Six tube sleeves turn round a vertical shaft at 4000 rpm in a benchtop centrifuge, and this part carries them. Measured from the top face of its brass bush, which takes a 16 mm washer, the bush is 11.5 mm long and 15 mm across, necked to 13 for the top 2.5 mm and knurled to 17 for the next 3.5; the sleeves hang at 60° steps and lean 35° outwards, with collars 25 mm across seated 32.5 mm out and 15 mm up, and bodies 105 mm long, tapering from 21.5 mm by 0.5° a side. Each loaded sleeve pulls outwards with 404 N, centred 59 mm down its axis, and sometimes only two are loaded; the room, 100 mm in radius, narrows above −18 mm to 67 at +27, spills are wiped off with ethanol or bleach at 5 to 40 °C, and 20,000 are needed a year, cheaply.

At 20,000 a year and a low price, one ABS moulding formed round the brass bush beats a machined metal rotor. The knurl locks the bush in a 22 mm boss.

The body is a smooth funnel with 4 mm walls, square to the sleeves, so each collar gets a flat seat. It carries 404 × sin 35° = 232 N on 94 mm², or 2.5 MPa. The sockets are 7 mm deep and widen 6° both ways from a waist, so that two mould halves can meet in them.

Across its axis each sleeve pushes with 404 × cos 35° = 331 N, centred 52 mm below its socket. The socket alone would need a couple of at least 331 × 52 / 7 = 2.5 kN. So the sleeve also leans on a saddle in the band, about 60 mm below its collar, and on another in the brim's edge, about 91 mm below.

The brim is 192 mm across and 28 mm high, and keeps the band round when only two places are loaded.

The model, in build123d:

```python
"""Rotor, upright on the z axis; the top face of its bush, from which the brief measures, is at z = 125.5."""

from functools import cache
from math import radians, tan
from build123d import *

UP = (Align.CENTER, Align.CENTER, Align.MIN)
DOWN = (Align.CENTER, Align.CENTER, Align.MAX)
DRAFT = 1
LEAN = tan(radians(DRAFT))
PLACES, TILT, SEAT_R, SEAT_Z, ROTOR_ANGLE = 6, 35, 32.5, 140.5, 0
SEAT = Pos(SEAT_R, 0, SEAT_Z) * Rot(0, -TILT, 0)
SEATS = [Rot(0, 0, ROTOR_ANGLE + k * 360 / PLACES) * SEAT for k in range(PLACES)]
DISH_Z, DISH_BLEND_R = 125.5, 5  # the funnel runs square to the sleeves, from its crest down to the washer
SEAT_SINK, SEAT_FLARE = 0.2, 38  # flat seats are sunk under the collars, and flare to leave the mould
ROTOR_WALL, SKIRT_OFFSET, RIB_Z = 4, 17.5, 118
SOCKET_L, SOCKET_PLAY, SOCKET_FLARE = 7, 0.15, 6
BAND_R, BAND_Z = 77, 94  # saddles in the band bear the sleeves' side load
BRIM_R, BRIM_T, BRIM_H = 96, 4.5, 28  # the turned-down brim keeps the band round when only two places are loaded, and saddles in its edge bear the sleeves' ends
COLLAR_D = 25
SLEEVE_D = 21.5
SLEEVE_L, SLEEVE_DRAFT = 106, 0.5  # the room cut for each sleeve is a little longer than its body
SLEEVE_TAPER = tan(radians(SLEEVE_DRAFT))
BUSH_L, BUSH_D, BUSH_NECK_D, BUSH_NECK_L, KNURL_D, KNURL_L = 11.5, 15, 13, 2.5, 17, 3.5  # moulded into the rotor
ROTOR_BOSS_D, ROTOR_BOSS_Z = 22, 117
BUSH_Z = DISH_Z - BUSH_L


def beside_sleeve(along, out):
    """(r, z) of a point so far down a sleeve's axis from its seat, and so far outside that axis."""
    point = (SEAT * Pos(out, 0, -along)).position
    return point.X, point.Z


def tapered(d, height, draft=DRAFT):
    """Radii and height of a drafted post that is d across at its tip."""
    return d / 2 + height * tan(radians(draft)), d / 2, height


@cache
def cap(inset=0):
    """The rotor's solid form (funnel, skirt and band), or what lies inset under its skin."""
    crest = beside_sleeve(inset - SEAT_SINK, SKIRT_OFFSET - inset)
    floor_z, band_r, slope = DISH_Z - inset, BAND_R - inset, tan(radians(TILT))
    foot = (crest[0] - (crest[1] - floor_z) / slope, floor_z)
    knee = (band_r, crest[1] - (band_r - crest[0]) / slope)
    with BuildPart() as solid:
        with BuildSketch(Plane.XZ) as profile:
            Polygon((0, BAND_Z), (band_r + (knee[1] - BAND_Z) * LEAN, BAND_Z), knee, crest, foot, (0, floor_z), align=None)
            for point, r in ((foot, DISH_BLEND_R + inset), (crest, 1.5 if inset else 4), (knee, 8 - inset)):
                fillet(profile.vertices().sort_by_distance(point)[0], r)
        revolve()
    return solid.part


def socket(grow=0):  # a sleeve's room; in the dish it flares both ways from a waist, so that cavity and core draw straight out of it
    bore = lambda depth: SLEEVE_D / 2 + SOCKET_PLAY + grow - depth * SLEEVE_TAPER
    flared = lambda depth: (bore(SOCKET_L / 2) + abs(depth - SOCKET_L / 2) * tan(radians(SOCKET_FLARE)), -depth)
    with BuildPart() as room:
        with BuildSketch(Plane.XZ):
            Polygon((0, 0), flared(0), flared(SOCKET_L / 2), flared(SOCKET_L), (bore(SOCKET_L), -SOCKET_L), (bore(SLEEVE_L), -SLEEVE_L), (0, -SLEEVE_L), align=None)
        revolve()
    return room.part


def bush_blank():
    with BuildPart() as blank:
        Cylinder(BUSH_NECK_D / 2, BUSH_L, align=UP)
        with Locations((0, 0, BUSH_L - BUSH_NECK_L)):
            Cylinder(BUSH_D / 2, BUSH_L - BUSH_NECK_L, align=DOWN)
            Cylinder(KNURL_D / 2, KNURL_L, align=DOWN)  # knurled
    return blank.part


with BuildPart() as hollow:  # what is left open under the dish
    add(cap(ROTOR_WALL))
    with Locations(Pos(0, 0, DISH_Z) * Rot(180, 0, 0)):
        Cone(*tapered(ROTOR_BOSS_D, DISH_Z - ROTOR_BOSS_Z), align=UP, mode=Mode.SUBTRACT)
    with Locations(*[seat * Pos(0, 0, -SOCKET_L) for seat in SEATS]):  # the sockets' rims
        Cone(COLLAR_D / 2, COLLAR_D / 2 + 4.8, 6, align=UP, mode=Mode.SUBTRACT)
    with BuildSketch(Plane.XY.offset(RIB_Z)):  # ribs run from the boss to the sleeves, which lie on them at rest
        with PolarLocations(ROTOR_BOSS_D / 2 - 1, PLACES, ROTOR_ANGLE):
            Rectangle(26, 1.8, align=(Align.MIN, Align.CENTER))
    extrude(amount=SEAT_Z - RIB_Z, taper=-0.6, mode=Mode.SUBTRACT)
with BuildPart() as brim:
    with BuildSketch(Plane.XZ) as profile:
        top, lean, inner = BAND_Z + BRIM_T, BRIM_H * LEAN, BRIM_R - BRIM_T
        Polygon((0, BAND_Z), (inner, BAND_Z), (inner + lean, top - BRIM_H), (BRIM_R, top - BRIM_H), (BRIM_R - lean, top), (0, top), align=None)
        for point, r in (((inner, BAND_Z), 2), ((BRIM_R, top), 3.5)):
            fillet(profile.vertices().sort_by_distance(point)[0], r)
    revolve()
with BuildPart() as rotor:
    add([cap(), brim.part])
    fillet(rotor.edges().filter_by(GeomType.CIRCLE).filter_by_position(Axis.Z, top - 0.01, top + 0.01).sort_by(SortBy.RADIUS)[0], 2)
    with Locations(*SEATS):
        Cone(COLLAR_D / 2 + SOCKET_PLAY, COLLAR_D / 2 + SOCKET_PLAY + 2 * tan(radians(SEAT_FLARE)), 2, align=UP, mode=Mode.SUBTRACT)
    add(hollow.part, mode=Mode.SUBTRACT)
    add([seat * socket() for seat in SEATS], mode=Mode.SUBTRACT)
    add(Pos(0, 0, BUSH_Z) * bush_blank(), mode=Mode.SUBTRACT)

result = rotor.part
```
